On the tail of an underwater scooter, a fixed round face sits inside a turning speed knob and surrounds the lit windows of a charge gauge. It lies on the flat end of a 31 mm spigot. The windows stand 2.2 mm proud of that end: an arc of 7 mm mean radius and 1.6 mm width, open for 77 degrees at the bottom, and inside it a rounded triangle from 3.4 mm above the centre to 3 mm below. The knob's bore round the face is at least 35.5 mm, and the knob's end is level with the windows. Just under the face, 1.1 mm below the spigot's end, lies a snap ring of 33.9 mm outside diameter, which should be hidden but reachable for service. The ring holds the knob, so the face carries no load; it meets sea water, sun and scratches. 10,000 a year.

With no load to carry, the face only has to cover the ring, frame the windows and come off again. I make it a 35 mm disc, which hides the 33.9 mm ring and leaves 0.25 mm all round to the turning knob. At 2.0 mm thick, on a 0.2 mm tape, it finishes flush with the windows, so that no edge stands up to catch sand; at the windows' full 2.2 mm it would stand proud by the tape's thickness.

The openings follow the arc and the triangle with 0.1 mm of clearance. Black polycarbonate is tough and keeps light from leaking between the lamps. It is injection moulded with a polished cavity, and a 0.3 mm chamfer takes the sharp edge off the rim. Acrylic tape on the spigot's end holds it, since tape can be peeled when the ring has to come out. With a plain rim, though, nothing could get hold of the face to peel it: it is sunk in the knob with only 0.25 mm round it. So its rim has a notch at the bottom, 4 mm wide and 0.4 mm deep. With the gap that makes 0.65 mm, which lets in a hook of 0.5 mm spring wire: its 2 mm toe goes down lying along the notch, then turns in under the rim. The notch's floor, 17.1 mm from the centre, still covers the ring, which reaches 16.95 mm. Both have 0.15 mm to spare, and the openings let the face sit no more than 0.1 mm off centre.

The model, in build123d:

```python
"""Display face. Stuck to the spigot's end with acrylic tape, which peels for service. It carries no load, and hides the knob's retaining ring.
z runs outward along the knob's axis and y points up; the spigot's end lies at z = 107.8."""

import math
from build123d import *

KNOB_FACE_Y = 110
LENS_R, LENS_T, TAPE_T, GAUGE_R = 17.5, 2, 0.2, 7
NOTCH_W, NOTCH_DEPTH = 4, 0.4  # in the rim, for the hook that peels the face off
SPIGOT_END = KNOB_FACE_Y - LENS_T - TAPE_T


def outline(points):
    """A face in XY through corners (x, y) or (x, y, radius)."""
    spots, arcs = [Vector(p[0], p[1]) for p in points], []
    for k, p in enumerate(points):
        here = spots[k]
        back, on = (spots[k - 1] - here).normalized(), (spots[(k + 1) % len(spots)] - here).normalized()
        radius, half = (p[2] if len(p) > 2 else 0), math.radians(back.get_angle(on)) / 2
        reach = radius / math.tan(half)
        arcs.append((here + back * reach, here + (back + on).normalized() * (radius / math.sin(half) - radius) if radius else None, here + on * reach))
    edges = []
    for (a, middle, b), (following, _, _) in zip(arcs, arcs[1:] + arcs[:1]):
        if middle is not None:
            edges.append(Edge.make_three_point_arc(a, middle, b))
        if (following - b).length > 1e-5:
            edges.append(Edge.make_line(b, following))
    face = Face(Wire(edges))
    return face if face.normal_at().Z > 0 else -face


def inset(points, by):
    """The same corners, with every side moved inward."""
    spots, moved = [Vector(p[0], p[1]) for p in points], []
    hand = math.copysign(1, sum(a.cross(b).Z for a, b in zip(spots, spots[1:] + spots[:1])))
    for k, p in enumerate(points):
        a, b = (spots[k] - spots[k - 1]).normalized(), (spots[(k + 1) % len(spots)] - spots[k]).normalized()
        shift = Vector(-a.Y - b.Y, a.X + b.X) * (hand * by / (1 + a.dot(b)))
        radius = p[2] if len(p) > 2 else 0
        moved.append((p[0] + shift.X, p[1] + shift.Y, radius and max(radius - by * math.copysign(1, hand * a.cross(b).Z), 0.2)))
    return moved


def slope(degrees):
    return math.tan(math.radians(degrees))


def prism(points, start, end, draft=0.0, on=Plane.XY):
    """An outline drawn from start to end along the plane's normal; it narrows toward end by the draft."""
    first = on.offset(start) * outline(points)
    if not draft:
        return Solid.extrude(first, on.z_dir * (end - start))
    last = on.offset(end) * outline(inset(points, abs(end - start) * slope(draft)))
    return Solid.make_loft([first.outer_wire(), last.outer_wire()], ruled=True)


def peg(d, start, end, draft=0.0, at=(0, 0), on=Plane.XY):
    """A round boss or core pin of diameter d at start, which narrows toward end by the draft."""
    foot = Plane(on.from_local_coords((*at, start)), x_dir=on.x_dir, z_dir=on.z_dir * math.copysign(1, end - start))
    length = abs(end - start)
    return Solid.make_cone(d / 2, d / 2 - length * slope(draft), length, foot) if draft else Solid.make_cylinder(d / 2, length, foot)


def cut(tools):
    add(tools, mode=Mode.SUBTRACT)


def gauge(grow, start, end):
    """The lit arc of the charge gauge and the speed lamp inside it."""
    arc = peg(2 * GAUGE_R + 1.6 + 2 * grow, start, end) - peg(2 * GAUGE_R - 1.6 - 2 * grow, start, end) - prism([(0, 1.5 * -grow), (-8, -10 - 1.5 * grow), (8, -10 - 1.5 * grow)], start, end)
    return [arc, prism(inset([(0, 4.4, 0.5), (2.6, -3, 1.5), (-2.6, -3, 1.5)], -grow), start, end)]


with BuildPart() as face:
    with BuildSketch(Plane.XY.offset(SPIGOT_END + TAPE_T)):
        Circle(LENS_R)
    extrude(amount=LENS_T)
    chamfer(face.edges().sort_by(Axis.Z)[-1], 0.3)  # ends outside the notch's floor
    cut(gauge(0.1, SPIGOT_END, KNOB_FACE_Y))
    side = NOTCH_W / 2
    notch = prism([(-side, -LENS_R - 1), (side, -LENS_R - 1), (side, 2 - LENS_R), (-side, 2 - LENS_R)], SPIGOT_END, KNOB_FACE_Y)
    cut(notch - peg(2 * (LENS_R - NOTCH_DEPTH), SPIGOT_END, KNOB_FACE_Y))

result = face.part
```
